A toothed belt drive lies open on the flat side of a robot's wrist and needs a cover against rain, grit and fingers.

Heights are from that flat side, with the origin on the larger pulley's axis. The small pulley is at x = −190. The side's outline is a circle of 100 mm radius round the origin, which runs into an end of 70 mm radius round the small pulley. Both pulleys, 59 and 53 mm across, reach up to 36 mm. Round the large one is a flange 146 mm across, with screw heads up to 18 mm. Under the small one lies a plate of 72 × 126 mm, long side across, 6 mm high. M5 threads, 9 mm deep, are at (88, 0), (−15, 87), (−15, −87) and (−248, 0). A 2 mm foam band under the rim wants 30% squeeze.

It comes off whenever the belt is tightened. Keep it light: it rides at the end of the arm. 40 a year.

The cover follows the outline of the wrist's side and is 42 mm high. With a 3 mm wall its roof is at 39 mm, 3 mm above the pulleys. The edge is rounded with a 32 mm radius; both pulleys still lie under the flat part of the roof.

PA12 is light and tough enough for knocks, and sintering needs no mould for forty a year. Paint finishes it.

Up to 4 mm above the face the wall thickens to 5 mm, to give the foam a proper land. That still leaves at least 1 mm beside the ends of the motor's plate. The rim stops 1.4 mm above the metal, and a 10 mm collar at each screw stands on it, so the foam is squeezed by 30% and no more.

The screw heads sit in wells, 9 mm above the face. An M5 × 16 then has 7 mm of thread, and four screws free the belt.

CAD program (build123d, mm):

```python
"""Belt cover."""

import math
from build123d import *

CLEAR = {3: 3.4, 4: 4.5, 5: 5.5, 6: 6.6, 8: 9, 10: 11, 12: 13.5, 16: 17.5, 20: 22}
BELT_PITCH = 5
BELT_TEETH = 108
PULLEYS = {"Motor pulley": 30, "Reducer pulley": 34}
BELT_CENTRES = BELT_PITCH * (BELT_TEETH - sum(PULLEYS.values()) / 2) / 2
THIN_GASKET_FITTED = 1.4
CHEEK_R = 100
ROOT_R = 70
BELT_COVER = 42
COVER_WALL = 3
COVER_RIM = 5
COVER_BOSS = 20
COVER_SEATS = 9
COVER_SCREWS = [(88, 0), (-15, 87), (-15, -87), (-BELT_CENTRES - 58, 0)]
COLLARS = {5: 10, 6: 12}  # round a cover's screws: they bear on the casting when the gasket is squeezed by 30%


def outline(points):
    """A flat face through corners (u, v), or (u, v, radius) where the corner is rounded."""
    spots, ends, edges = [Vector(*p[:2]) for p in points], [], []
    for k, (here, point) in enumerate(zip(spots, points)):
        before, after = spots[k - 1] - here, spots[(k + 1) % len(spots)] - here
        a, b, leg = before.normalized(), after.normalized(), 0
        if len(point) > 2:
            half = math.radians(a.get_angle(b)) / 2
            leg = min(point[2] / math.tan(half), 0.49 * before.length, 0.49 * after.length)
            crown = here + (a + b).normalized() * leg * (1 - math.sin(half)) / math.cos(half)
            edges.append(Edge.make_three_point_arc(here + a * leg, crown, here + b * leg))
        ends.append((here + a * leg, here + b * leg))
    edges += [Edge.make_line(ends[k - 1][1], ends[k][0]) for k in range(len(ends))]
    face = Face(Wire(edges))
    return face if face.normal_at().Z > 0 else -face


def spun(profile, at=Plane.XY):
    """A profile of (radius, height), revolved about the plane's normal."""
    return at.location * Solid.revolve(Plane.XZ * outline(profile), 360, Axis.Z)


def revolved(profile, at=Plane.XY, spots=((0, 0),), mode=Mode.ADD):
    solid = spun(profile)
    add([at.location * Pos(u, v) * solid for u, v in spots], mode=mode)


def tube(outside, inside, z0, z1, at=Plane.XY, spots=((0, 0),), mode=Mode.ADD):
    revolved([(inside / 2, z0), (outside / 2, z0), (outside / 2, z1), (inside / 2, z1)], at, spots, mode)


def prism(face, z0, z1, at=Plane.XY, mode=Mode.ADD):
    extrude(at.offset(z0) * face, z1 - z0, dir=at.z_dir, mode=mode)


def keyhole(inset=0):
    """The wrist seen from the side: the round cheek, blended into the root that holds the bend motor."""
    with BuildSketch() as side:
        Circle(CHEEK_R - inset)
        with Locations((-BELT_CENTRES / 2, 0)):
            SlotCenterToCenter(BELT_CENTRES, 2 * (ROOT_R - inset))
        fillet(side.vertices().filter_by_position(Axis.X, -CHEEK_R, -20), 70 + inset)
    return side.sketch.face()


height = BELT_COVER
inset = 0
edge = 32

with BuildPart() as room:
    extrude(keyhole(inset + COVER_WALL), height - COVER_WALL)
    fillet(room.faces().sort_by(Axis.Z)[-1].edges(), edge - COVER_WALL)
    prism(keyhole(inset), 0, 4, mode=Mode.SUBTRACT)  # the rim is wider than the wall
    prism(keyhole(inset + COVER_RIM), 0, 4)
    tube(COVER_BOSS, 0, 0, height, spots=COVER_SCREWS, mode=Mode.SUBTRACT)
with BuildPart() as cover:
    prism(keyhole(inset), THIN_GASKET_FITTED, height)
    fillet(cover.faces().sort_by(Axis.Z)[-1].edges(), edge)
    add(room.part, mode=Mode.SUBTRACT)
    tube(COLLARS[5], 0, 0, 4, spots=COVER_SCREWS)
    tube(10, 0, COVER_SEATS, height, spots=COVER_SCREWS, mode=Mode.SUBTRACT)
    tube(CLEAR[5], 0, 0, COVER_SEATS, spots=COVER_SCREWS, mode=Mode.SUBTRACT)

result = cover.part
```
